Design the outer skin for one long side of a greenhouse robot's chassis, 20 a year, which keeps splashes and leaves off and wraps round both ends. With x along the machine, y out from its middle and z up from the ground, the tub's wall stands at y 158 and its floor's underside at z 55, the end channels' faces are at x -413 and 338 with M4 nuts at y 119, z 156 and 244, M4 nuts sit in the floor at x -260, -40 and 180, y 142, and M3 standoffs in the wall, which reach out to y 163, at x ±92, z 93 and 197. Two round bearing flanges of 88 mm, which slide 9 mm along x about x ±231, z 116, must pass through it; the decks' underside is at z 258, the tyres begin at y 173, and the lower corners must stay open for driving onto ramps.

Hands and crop brush past this skin, so I want round corners. One 2 mm sheet of 5052 lies with its outside at y 165, 8 mm inside the tyres. It turns both corners at an outer radius of 20 and ends at y 108, past the end screws.

Along the bottom a flange runs under the floor to y 133 and takes the three M4 screws. It stops at x -342 and 290, well before the corners, so it can be bent first and the corners rolled after it. Below z 142 the ends are cut away on a slant, which opens the ramp angles.

The openings for the bearing flanges are slots 92 high with 9 mm between their centres, so 2 mm stays free all round at any chain setting. Cut edges are broken by 0.3 on the flat sheet before powder coating.

CAD program (build123d, mm):

```python
"""Far cover."""

from build123d import *

CLEAR = {2: 2.4, 2.5: 2.9, 3: 3.4, 4: 4.5, 5: 5.5, 6: 6.6, 8: 9}
UP = (0, 0, 1)
AFT = (1, 0, 0)
FAR = (0, 1, 0)
UNDER = (Align.CENTER, Align.CENTER, Align.MAX)


def grid(us, vs):
    return [(u, v) for u in us for v in vs]


def seat(at, way):
    """A place whose z axis points out of the work."""
    return Plane(at, x_dir=FAR if way[0] else AFT, z_dir=way).location


def on_x(x, points, way):
    return [seat((x, y, z), way) for y, z in points]


def on_y(y, points, way):
    return [seat((x, y, z), way) for x, z in points]


def on_z(z, points, way=UP):
    return [seat((x, y, z), way) for x, y in points]


FRONT, REAR, BODY_HALF, BODY_CORNER = -415, 340, 165, 20
DECK, SKIN, SKIN_BEND = 260, 2, 3
EDGE_BREAK = 0.3  # on the cut edges of tub and covers
NOSE_BOTTOM = 142
TUB_BOTTOM = 55
DECK_UNDER = DECK - SKIN
COVER_RETURN, COVER_FLANGE = 108, 133  # where the cover ends on the nose, and under the floor
COVER_FOOT = (FRONT + 73, REAR - 50)
COVER_SLANT = 23
SIDE_PLATE_HOLES = grid((-92, 92), (93, 197))
NOSE_ROWS = (156, 244)
COVER_END_HOLES = grid((-119, 119), NOSE_ROWS)
COVER_FLOOR_HOLES = [(x, 142) for x in (-260, -40, 180)]
WHEELBASE = 455
TYRE_D = 232
AXLE_Z = TYRE_D / 2
HOUSING_FLANGE_D = 88
SLIDE_IN, SLIDE_OUT = 1, 8
SLIDE, SLIDE_X = SLIDE_IN + SLIDE_OUT, (WHEELBASE + SLIDE_OUT - SLIDE_IN) / 2
SLIDES = grid((-SLIDE_X, SLIDE_X), (AXLE_Z,))


def drill(places, d, depth):
    with Locations(*places):
        Cylinder(d / 2, depth, align=UNDER, mode=Mode.SUBTRACT)


def slide_slots(places, width, depth):
    """Slots along x, as long as a bearing housing slides."""
    for place in places:
        with BuildSketch(Plane(place), mode=Mode.PRIVATE) as slot:
            SlotCenterToCenter(SLIDE, width)
        extrude(slot.sketch, depth, dir=-Plane(place).z_dir, mode=Mode.SUBTRACT)


def outline(points, plane=Plane.XY):
    """A closed sketch through points (u, v) or (u, v, corner radius)."""
    with BuildSketch(plane, mode=Mode.PRIVATE) as sketch:
        with BuildLine():
            Polyline(*[p[:2] for p in points], close=True)
        make_face()
        for u, v, radius in (p for p in points if len(p) > 2):
            fillet(sketch.vertices().sort_by_distance((u, v, 0))[0], radius)
    return sketch.sketch


def strip(points, thickness, radius, plane):
    """The section of a bent sheet, from its middle line and inner bend radius."""
    with BuildSketch(plane, mode=Mode.PRIVATE) as sketch:
        with BuildLine():
            FilletPolyline(*points, radius=radius + thickness / 2)
        trace(line_width=thickness)
    return sketch.sketch


def break_edges(part, thickness, size):
    """Chamfers a bent sheet's outline and cut-outs on both faces. Round holes stay square."""
    if size:
        skins = part.faces().filter_by(lambda face: 2 * face.area > thickness * sum(e.length for e in face.edges()))
        edges = [e for face in skins for e in face.edges() if not e.is_closed]
        chamfer([e for e in edges if edges.count(e) == 1], size)


edge = EDGE_BREAK

y, foot = BODY_HALF - SKIN / 2, TUB_BOTTOM - SKIN
hem = TUB_BOTTOM + 2 * SKIN_BEND
with BuildPart() as part:
    plan = [(FRONT + SKIN / 2, COVER_RETURN), (FRONT + SKIN / 2, y), (REAR - SKIN / 2, y), (REAR - SKIN / 2, COVER_RETURN)]
    extrude(strip(plan, SKIN, BODY_CORNER - SKIN, Plane.XY.offset(hem)), DECK_UNDER - hem, dir=UP)
    for end, toe, out in ((FRONT, COVER_FOOT[0], -1), (REAR, COVER_FOOT[1], 1)):  # approach angles
        relief = [(end + out, NOSE_BOTTOM), (toe + out * COVER_SLANT, NOSE_BOTTOM, 8), (toe, hem), (end + out, hem)]
        extrude(outline(relief, Plane.XZ), BODY_HALF, dir=FAR, mode=Mode.SUBTRACT)
    flange = [(y, hem), (y, foot + SKIN / 2), (COVER_FLANGE, foot + SKIN / 2)]
    extrude(strip(flange, SKIN, SKIN_BEND, Plane.YZ.offset(COVER_FOOT[0])), COVER_FOOT[1] - COVER_FOOT[0], dir=AFT)
    slide_slots(on_y(BODY_HALF, SLIDES, FAR), HOUSING_FLANGE_D + 4, SKIN)
    drill(on_y(BODY_HALF, SIDE_PLATE_HOLES, FAR), CLEAR[3], SKIN)
    drill(on_x(REAR, COVER_END_HOLES, AFT), 5, REAR - FRONT)
    drill(on_z(TUB_BOTTOM, COVER_FLOOR_HOLES), 5, SKIN)
    break_edges(part, SKIN, edge)

result = part.part
```
